Hire crews need to get at a robot's fuses quickly, and the cover over them is also the front of its chest. From the torso's axis (x left, y back, z up), a plate's front face lies at y = −44 with M4 threads at (±76, z = 181), and boards and wiring in front of it reach to y = −72; a matching back cover meets this one at y = 0, a fixed Ø132 drum ends below at z = 79.5, and a Ø66 neck collar stands above at z = 245 to 253. Shoulder parts turn about axes through (±168, z = 205) that rise outward by 15°, sweeping Ø74 at 33.5 mm inboard of those points, Ø82.6 at 30 mm and Ø95 at 20 mm. It is knocked and fallen on indoors; 100 a year, one per robot.

At 100 a year a mould for a body this size isn't worthwhile, so the shell is printed in ABS and painted. The wall is 2.4 mm over most of it.

The front bulges to y = −78, which leaves about 3.5 mm between wiring and wall. The shell is 270 mm wide and rises in a flare to the neck's collar, with 0.3 mm of gap round it. The opening below tapers: it leaves 0.3 mm round the drum at the front, but 1.5 mm or more at the sides, where the shell's edge lies lower.

At each shoulder a dished socket follows the turning parts: Ø78 at its floor, then a cone out to Ø104. It clears the sweep by 1.5 mm at the floor. Measured out from the axis, the gap is 2 mm at 30 mm inboard and 4.5 mm at 20 mm.

Only two M4 screws hold the shell, so the fuses are quickly laid bare. They sit at the bottom of 14 mm wells that reach back to the plate, where 3 mm of plastic lies under each head. The wells also prop the front wall against a push.

The part in FreeCAD (millimetres):

```python
"""Chest shell."""

import math
import FreeCAD as App
import Part
from FreeCAD import Vector

SHOULDER_X, SHOULDER_UP, SHOULDER_RISE = 168, 205, 15  # x and z of a point on the shoulder's pitch axis, which rises outward by so many degrees
CLEAR = {2: 2.2, 2.5: 2.9, 3: 3.4, 4: 4.5, 5: 5.5}
PAD_X = 33.5
WALL = 2.4  # of all shells
FRAME_Y = 40
FRAME_T = 4
FRAME_OUT = FRAME_Y + FRAME_T
DRUM_R = 66
DRUM_TOP = 79.5
WELL = (76, 181)
WELL_D = 14
CHEST_ROWS = [(0, 72, 252, 78, 164, 7, 2.5), (40, 72, 251.5, 77, 164, 7, 2.5), (70, 72, 249, 74, 165, 5.5, 2.5), (85, 76, 247, 71, 167, 4.2, 2.5), (100, 89, 244.5, 66, 172, 3.4, 2.5),
              (112, 106, 242, 60, 177, 3, 2.5), (122, 126, 238, 53, 184, 2.8, 2.5), (130, 151, 231, 43, 191, 2.6, 2.5), (135, 173, 223, 31, 198, 2.4, 2.4)]  # x, bottom, top, half depth, z of that depth, fullness below and above
FLARE_FOOT, FLARE_Z = (110, 50), (236, 254.5)
COLLAR_R = 33
X, Y, Z = Vector(1, 0, 0), Vector(0, 1, 0), Vector(0, 0, 1)


def frame(origin, z, y):
    return App.Placement(Vector(*origin), App.Rotation(y.cross(z), y, z, "ZXY"))


def slab(x0, x1, y0, y1, z0, z1):
    return Part.makeBox(abs(x1 - x0), abs(y1 - y0), abs(z1 - z0), Vector(min(x0, x1), min(y0, y1), min(z0, z1)))


def rod(d, z0, z1):
    return Part.makeCylinder(d / 2, z1 - z0, Vector(0, 0, z0))


def hollow(*steps):
    """The room of a round hole of (diameter, z) steps."""
    pieces = []
    for (d0, z0), (d1, z1) in zip(steps, steps[1:]):
        if z0 == z1:
            continue
        if d0 == d1:
            pieces.append(rod(d0, z0, z1))
        else:
            pieces.append(Part.makeCone(d0 / 2, d1 / 2, z1 - z0, Vector(0, 0, z0)))
    return pieces[0].multiFuse(pieces[1:]).removeSplitter()


def even(rows, count):
    """Rows at even steps, on curves that pass through the given ones and never overshoot them."""
    steps = [math.hypot(b[0] - a[0], max(abs(v - u) for u, v in zip(a[1:4], b[1:4]))) for a, b in zip(rows, rows[1:])]
    rates = [[(v - u) / h for u, v in zip(a, b)] for a, b, h in zip(rows, rows[1:], steps)]
    slopes = [rates[0], *([2 * p * q / (p + q) if p * q > 0 else 0 for p, q in zip(a, b)] for a, b in zip(rates, rates[1:])), rates[-1]]
    out = []
    for i in range(count):
        s, k = i * sum(steps) / (count - 1), 0
        while k < len(steps) - 1 and s > steps[k]:
            s, k = s - steps[k], k + 1
        t, h = s / steps[k], steps[k]
        out.append([(1 + 2 * t) * (1 - t) ** 2 * a + t * (1 - t) ** 2 * h * p + t * t * (3 - 2 * t) * b + t * t * (t - 1) * h * q for a, b, p, q in zip(rows[k], rows[k + 1], slopes[k], slopes[k + 1])])
    return out


def spline(points, start, end):
    """A cubic curve through points at parameters 0, 1, 2..., with the given derivatives at its ends."""
    last = len(points) - 1
    poles = [points[0], points[0] + start * (1 / 3), *points[1:-1], points[-1] - end * (1 / 3), points[-1]]
    for _ in range(60):  # settles the inner poles until the curve meets every point
        for k in range(1, last):
            before = 1 / 4 if k == 1 else 1 / 6
            after = 1 / 4 if k == last - 1 else 1 / 6
            poles[k + 1] = (points[k] - poles[k] * before - poles[k + 2] * after) * (1 / (1 - before - after))
    curve = Part.BSplineCurve()
    curve.buildFromPolesMultsKnots(poles, [4] + [1] * (last - 1) + [4], [float(k) for k in range(last + 1)], False, 3)
    return curve.toShape()


def arch(s, low, high, depth, mid, n_low, n_high, base, spans=20):
    """Half a section at x = s: from low over (mid, depth) to high, standing on base, with its depth towards -y."""
    fine = []
    for k in range(401):
        c, n = math.cos(k * math.pi / 400), n_high if k < 200 else n_low
        rise = math.sin(k * math.pi / 400) ** (2 / n) if 0 < k < 400 else 0
        fine.append(Vector(s, -(base + (depth - base) * rise), mid + ((high if k < 200 else low) - mid) * abs(c) ** (2 / n)))
    run = [0]
    for a, b in zip(fine, fine[1:]):
        run.append(run[-1] + (b - a).Length)
    points, i = [fine[0]], 0
    for k in range(1, spans):
        along = run[-1] * k / spans
        while run[i + 1] <= along:
            i += 1
        points.append(fine[i] + (fine[i + 1] - fine[i]) * ((along - run[i]) / (run[i + 1] - run[i])))
    points.append(fine[-1])
    curve = spline(points, Y * (-run[-1] / spans), Y * (run[-1] / spans))
    return Part.Wire([curve, Part.makeLine(fine[-1], fine[0])])


def half_body(rows, wall=0, count=16):
    """The front half of a smooth body through rows (s, low, high, depth, mid, fullness low, fullness high); with wall, the room inside it."""
    rows = even(rows, count)
    if wall:
        slope = lambda k, i: (rows[min(k + 1, count - 1)][i] - rows[max(k - 1, 0)][i]) / (rows[min(k + 1, count - 1)][0] - rows[max(k - 1, 0)][0])
        rows = [[r[0], *(r[i] + way * wall * math.hypot(1, slope(k, i)) for i, way in ((1, 1), (2, -1), (3, -1))), *r[4:]] for k, r in enumerate(rows)]
    return Part.makeLoft([arch(*r, -0.5 if wall else 0) for r in rows], True, False, False, 8)


SHOULDER = App.Placement(Vector(SHOULDER_X, 0, SHOULDER_UP), App.Rotation(Y, -SHOULDER_RISE))


def chest_half():
    rows = [(-x, *rest) for x, *rest in CHEST_ROWS[:0:-1]] + CHEST_ROWS
    shoulder = SHOULDER * frame((0, 0, 0), X, Y)
    shoulders = [shoulder, App.Placement(Vector(), App.Rotation(Z, 180)) * shoulder]
    wells = [frame((way * WELL[0], -FRAME_OUT, WELL[1]), -Y, Z) for way in (-1, 1)]

    # the shell rises to the neck's collar
    foot = Part.Wire([Part.Ellipse(Vector(0, 0, FLARE_Z[0]), *FLARE_FOOT).toShape()])
    collar = Part.Wire([Part.Circle(Vector(0, 0, FLARE_Z[1]), Z, COLLAR_R + 1.5).toShape()])
    flare = Part.makeLoft([foot, collar], True)
    flare = flare.cut(slab(-120, 120, 0, 60, *FLARE_Z))

    room = half_body(rows, WALL, 27)
    socket = hollow((78 + WALL, -PAD_X - 1.5 - WALL), (104 + 2 * WALL, -20), (104 + 2 * WALL, 40))
    for place in shoulders:
        room = room.cut(socket.transformed(place.toMatrix()))
    for way, place in zip((-1, 1), wells):
        room = room.cut(slab(way * (CHEST_ROWS[-1][0] - WALL), way * 150, -90, 5, 100, 260))
        room = room.cut(rod(WELL_D + 2 * WALL, 0, 50).transformed(place.toMatrix()))
    room = room.removeSplitter()

    part = half_body(rows, 0, 27).fuse(flare).removeSplitter()
    part = part.cut(room)
    # a dished socket round each shoulder bracket
    socket = hollow((58, -50), (58, -PAD_X - 1.5), (78, -PAD_X - 1.5), (104, -20), (104, 40))
    for place in shoulders:
        part = part.cut(socket.transformed(place.toMatrix()))
    well = hollow((CLEAR[4], -1), (CLEAR[4], 3), (WELL_D, 3), (WELL_D, 50))
    for place in wells:
        part = part.cut(well.transformed(place.toMatrix()))
    part = part.cut(hollow((2 * DRUM_R + 5, DRUM_TOP - 9), (2 * DRUM_R + 0.6, DRUM_TOP), (2 * DRUM_R + 0.6, DRUM_TOP + 10)))
    part = part.cut(rod(2 * COLLAR_R + 0.6, 236, 260))
    return part.removeSplitter()


result = chest_half()
Part.show(result)
```
